Each wheel of a 48 kg skid-steered rover turns on a short shaft, driven by a gear motor in line with it. 800 shafts a year, used outdoors at 173 rpm.

Positions from the inner bearing's inboard face, outward positive, in mm:
- Bearings 6001 (12 bore) at 0 to 8 and 22 to 30. A 17 diameter spacer lies between them, and a 17 diameter ring from 30 to 34.
- Wheel hub from 34 to 51.5, bore 12, with a 4 x 4 x 12 key. Washers and an M10 lock nut follow, to 67.1.
- Gearhead shaft: 10 diameter with a 3 x 3 x 14 key, its tip at -5.5. The gearhead's pilot ends at -25. The shaft must take no wheel load.
- Room inboard of the bearings: 24 diameter.

Loads: torque 10.6 N m; bending 24 N m at the outer bearing while skidding. The nut is tightened to 20 N m and clamps everything back to the inner bearing.

The gearhead must be spared, so the inboard end is a sliding socket: 17 mm outside, bored 10 mm and 19 deep, with a 3 mm keyway. It starts at -23, 2 mm clear of the gearhead's pilot. A 4 mm cross hole lets the slotting tool run out. The bore stops before the bearings, where the shaft is solid.

The socket's end is also the shoulder that the inner bearing is clamped against. The journal is 12.005 mm, ground for a light press fit. Beyond the bearings it drops to 11.96 mm, so the hub slides on.

The nut pulls about 20 / (0.2 x 0.010) = 10 kN, which presses the 17 mm ring with about 91 MPa. The ring's bore is 12.2 mm, so its section modulus is 354 mm³. Even if it took all the bending alone, that would be about 24 000 / 354 = 68 MPa, so the stack stays closed and stiffens the shaft. The M10 thread sees 10 000 / 58 = 172 MPa, which C45 carries.

It is turned against a tailstock, hence the 60° centre in the threaded end, and then zinc plated with the ground journal masked.

The model, in CadQuery:

```python
"""Axle. z runs outward from the outer face of the rover's side wall; the inner bearing's inboard face, the brief's zero, is at z = -9."""

import math
import cadquery as cq

TRACK = 429
BODY_W = 350
BEARING_BORE = 12
BEARING_W = 8
JOURNAL_D = BEARING_BORE + 0.005
INNER_BEARING, SPACER_L = -9, 14
OUTER_BEARING = INNER_BEARING + BEARING_W + SPACER_L
BEARING_END = OUTER_BEARING + BEARING_W
MOTOR_SHAFT_D = 10
MOTOR_KEY = 3
MOTOR_KEY_ROOM = 1.4
SOCKET_D, SOCKET_START, SOCKET_DEEP, SOCKET_KEYWAY, RUN_OUT_D = 17, -32, 19, 15, 4
HUB_KEY = 4
HUB_KEY_L = 12
HUB_KEY_SUNK = 2.5
HUB_L = 12
HUB_PLAY = 0.04
LEAD_IN = 0.5
WHEEL_MID = (TRACK - BODY_W) / 2
RIM_T = 2.5  # thickness of each of the two halves of the wheel's rim
RIM_FACE = WHEEL_MID + RIM_T
HUB_PILOT_L = 2 * RIM_T + 0.5
HUB_START = WHEEL_MID - RIM_T - HUB_L
HUB_END = HUB_START + HUB_L + HUB_PILOT_L
HUB_KEY_AT = (HUB_START + HUB_END) / 2
AXLE_THREAD = 10
AXLE_STEP = RIM_FACE - 1
AXLE_TIP = 60
CENTRE_DEEP = 2.5

axle = (
    cq.Workplane("XY", origin=(0, 0, SOCKET_START))
    .circle(SOCKET_D / 2)
    .extrude(INNER_BEARING - SOCKET_START)
    .faces(">Z")
    .workplane()
    .circle(JOURNAL_D / 2)
    .extrude(BEARING_END - INNER_BEARING)
    .faces(">Z")
    .workplane()
    .circle((BEARING_BORE - HUB_PLAY) / 2)
    .extrude(AXLE_STEP - BEARING_END)
    .faces(">Z")
    .edges()
    .chamfer(LEAD_IN)
    .faces(">Z")
    .workplane()
    .circle(AXLE_THREAD / 2)
    .extrude(AXLE_TIP - AXLE_STEP)
    .faces(">Z")
    .edges()
    .chamfer(2 * LEAD_IN)
    .faces("<Z")
    .workplane()
    .hole(MOTOR_SHAFT_D, SOCKET_DEEP)
    .faces("<Z")
    .edges()
    .chamfer(LEAD_IN)
)

# for the tailstock's 60 degree centre
centre = cq.Solid.makeCone(0, CENTRE_DEEP * math.tan(math.radians(30)), CENTRE_DEEP, cq.Vector(0, 0, AXLE_TIP - CENTRE_DEEP))

socket_keyway = cq.Workplane("XY", origin=(0, 0, SOCKET_START)).box(
    MOTOR_SHAFT_D / 2 + MOTOR_KEY_ROOM, MOTOR_KEY, SOCKET_KEYWAY, centered=(False, True, False)
)

# the slotting tool runs out here
run_out = cq.Workplane("YZ", origin=(0, 0, SOCKET_START + SOCKET_KEYWAY)).circle(RUN_OUT_D / 2).extrude(SOCKET_D / 2)

hub_keyway = (
    cq.Workplane("YZ", origin=(BEARING_BORE / 2 - HUB_KEY_SUNK, 0, HUB_KEY_AT))
    .slot2D(HUB_KEY_L, HUB_KEY, 90)
    .extrude(HUB_KEY)
)

result = axle.cut(centre).cut(socket_keyway).cut(run_out).cut(hub_keyway)
```
